Design the lowest cross member at the tail of a 780 kg robot vehicle. It carries the rear bumper and two towing lugs, and hangs from two posts. Measure from its middle.

- Posts: 40 mm square steel tube, standing on its top face at ±305 mm.
- Lugs: 8 mm steel plates under it at ±170 mm. Their eyes lie 21 mm below its underside.
- Bumper brackets: flat against its underside, each held by two M8 screws, at ±250 and ±300 mm. They must come off for repair, and only the underside can be reached.
- Side skirts of the shell: inner faces at ±481 mm.

A dead vehicle towed up a ramp pulls one lug backward with 1.3 kN. The place is exposed to road spray. We build 200 vehicles a year.

A 40 × 40 × 2 mm square tube in S355 matches the posts' width, so they weld on flush. It is sawn to 914 mm, which leaves 24 mm to each skirt.

With 1.3 kN on one lug, the tube spans 610 mm between the posts. The moment is 1,300 × 135 × 475 / 610 = 137 N m, which gives about 40 MPa.

A 2 mm wall holds too little M8 thread, and no nut can be reached inside. So the underside has four 11 mm holes for rivet nuts, at ±250 and ±300 mm. They are drilled in a jig, so brackets are interchangeable.

Both ends stay open. Coating and water can run out there, and no separate vent hole is needed.

CAD program (build123d, mm):

```python
"""Tail cross. It lies along z about its middle, with its underside toward -y."""

from build123d import *

RAIL_X = 343
RAIL_SCREWS = (-700, -125, 225, 782)
BRACKET_X = 275
BRACKET_HOLE = 25
TUBE = 40
TUBE_WALL = 2
VENT_D = 4
RIVET_NUT_D = 11
SPINE_Z = 130
LOW_Z = 170
MID_Z = 260
TOP_Z = 553
NOSE_CROSS_Y, BAY_Y, TAIL_CROSS_Y, TOP_FRONT_Y = -880, (-240, 260), 865, -785
CROSS_HALF = 457
CLIP_X = 45
CLIP_HOLE = 6.5
BEAM_WALL = 4
HOSE_X = 150
HOSE_Y = -625
BAY_MID = sum(BAY_Y) / 2
BELLY_X = 288
BELLY_SCREW = 120
BATTERY_SCREW_Y = 212
Y = Vector(0, 1, 0)
Z = Vector(0, 0, 1)
CUT, ON_FLOOR = Mode.SUBTRACT, (Align.CENTER, Align.CENTER, Align.MIN)


def at(point, z=Z, x=None):
    """The place whose z axis, and x axis if given, point these ways."""
    return Plane(origin=Vector(point), x_dir=x, z_dir=z).location


def pin(d, length, start, way, mode=Mode.ADD):
    with Locations(at(start, way)):
        Cylinder(d / 2, length, align=ON_FLOOR, mode=mode)


def slab(w, h, z0, z1, r=0, centre=(0, 0), mode=Mode.ADD):
    with BuildSketch(Plane.XY.offset(z0)) as s:
        with Locations(centre):
            RectangleRounded(w, h, r) if r else Rectangle(w, h)
    extrude(s.sketch, z1 - z0, mode=mode)


SPINE_MID, TOP_MID, INNER = (NOSE_CROSS_Y + BAY_Y[1]) / 2, (TOP_FRONT_Y + TAIL_CROSS_Y) / 2, 2 * RAIL_X - TUBE
VENT, CLIPS = [(VENT_D, -Y, 0)], [(CLIP_HOLE, -Y, x) for x in (CLIP_X, -CLIP_X)]
BRACKET_NUTS = [side * BRACKET_X + u for side in (1, -1) for u in (BRACKET_HOLE, -BRACKET_HOLE)]
TUBES = {
    "Spine": (BAY_Y[1] - NOSE_CROSS_Y + TUBE, TUBE_WALL, [(RIVET_NUT_D, Y, BAY_MID + v - SPINE_MID) for v in (BATTERY_SCREW_Y, -BATTERY_SCREW_Y)] + [(CLIP_HOLE, Y, HOSE_Y - SPINE_MID)]),
    "Top rail": (TAIL_CROSS_Y - TOP_FRONT_Y + TUBE, TUBE_WALL + 1, [(RIVET_NUT_D, Y, y - TOP_MID) for y in RAIL_SCREWS]),
    "Top cross": (INNER, TUBE_WALL, CLIPS),
    "Damper beam": (INNER, BEAM_WALL, CLIPS),
    "Nose cross": (INNER, TUBE_WALL, [(RIVET_NUT_D, -Y, x) for x in BRACKET_NUTS]),
    "Tail cross": (2 * CROSS_HALF, TUBE_WALL, [(RIVET_NUT_D, -Y, x) for x in BRACKET_NUTS]),
    "Low cross": (2 * CROSS_HALF, TUBE_WALL, [(RIVET_NUT_D, -Y, side * BELLY_X + u) for side in (1, -1) for u in (BELLY_SCREW, -BELLY_SCREW)] + [(CLIP_HOLE, Y, x) for x in (HOSE_X, -HOSE_X)]),
    "Mid cross": (2 * CROSS_HALF, TUBE_WALL, VENT),
    "Front post": (TOP_Z - SPINE_Z - TUBE, TUBE_WALL, VENT),
    "Tail post": (TOP_Z - LOW_Z - TUBE, TUBE_WALL, VENT),
    "Bay post": (TOP_Z - MID_Z - TUBE, TUBE_WALL, VENT),
    "Short post": (MID_Z - LOW_Z - TUBE, TUBE_WALL, VENT),
}
name = "Tail cross"

length, wall, holes = TUBES[name]
with BuildPart() as p:
    slab(TUBE, TUBE, -length / 2, length / 2, wall + 1)
    slab(TUBE - 2 * wall, TUBE - 2 * wall, -length / 2, length / 2, 1, mode=CUT)
    for d, side, z in holes:
        pin(d, TUBE / 2, (0, 0, z), side, CUT)

result = p.part
```
